Under a robot's arm runs a stiffening tube whose free end is sawn aslant. That end has to be closed.

- Tube: mild steel, 120 wide, 80 high, wall 4, outer corners rounded to 8.
- Cut: its face leans 55° from square, across the 80 mm height.
- The joint must keep dust and damp out of the tube for good, and the whole arm is painted afterwards.
- No load.
- The welder works from outside, with the arm upside down on a fixture.
- Quantity: 150 a year.

Seen square to the cut, the tube's end measures 120 x 80 / cos 55° = 139.5 outside, and 112 x 125.5 inside.

The cap is a plain plate between those two sizes, 116 x 129. It covers the opening by about 2 mm all round, so it can't fall in. It also stops short of the outer edge, which leaves a ledge of 2 mm at the sides and 5 along the slope. The welder lays a seam there without having to fit the plate into the tube.

It is cut from 4 mm S235, as thick as the tube's wall, so both edges take the heat alike. The corners are rounded to 8.

The model, in build123d:

```python
"""Keel cap."""

import math
from types import SimpleNamespace as Size
from build123d import *

HANG = (Align.CENTER, Align.CENTER, Align.MAX)
KEEL = Size(w=120, h=80, wall=4, r=8, long=690, mitre=55, t=4)


def drill(*patterns):
    """Cuts hole patterns into the piece that is being built."""
    for h in patterns:
        with Locations(h.face), Locations(*h.at):
            Cylinder(h.d / 2, h.depth, align=HANG, mode=Mode.SUBTRACT)
            if h.drilled > h.depth:
                Cylinder(h.core / 2, h.drilled, align=HANG, mode=Mode.SUBTRACT)
            if h.counter:
                Cylinder(h.counter[0] / 2, h.counter[1], align=HANG, mode=Mode.SUBTRACT)
            if h.sink:
                Cone(h.d / 2, h.sink / 2, (h.sink - h.d) / 2, align=HANG, mode=Mode.SUBTRACT)


def rounded(w, h, r, at=(0, 0), plane=Plane.XY):
    with BuildSketch(plane) as outline:
        with Locations(at):
            RectangleRounded(w, h, r)
    return outline.sketch


def plate(w, h, r, t, *patterns, at=(0, 0)):
    with BuildPart() as piece:
        extrude(rounded(w, h, r, at), t)
        drill(*patterns)
    return piece.part


result = plate(KEEL.w - KEEL.wall, round((KEEL.h - 1.5 * KEEL.wall) / math.cos(math.radians(KEEL.mitre))), KEEL.r, KEEL.t)
```
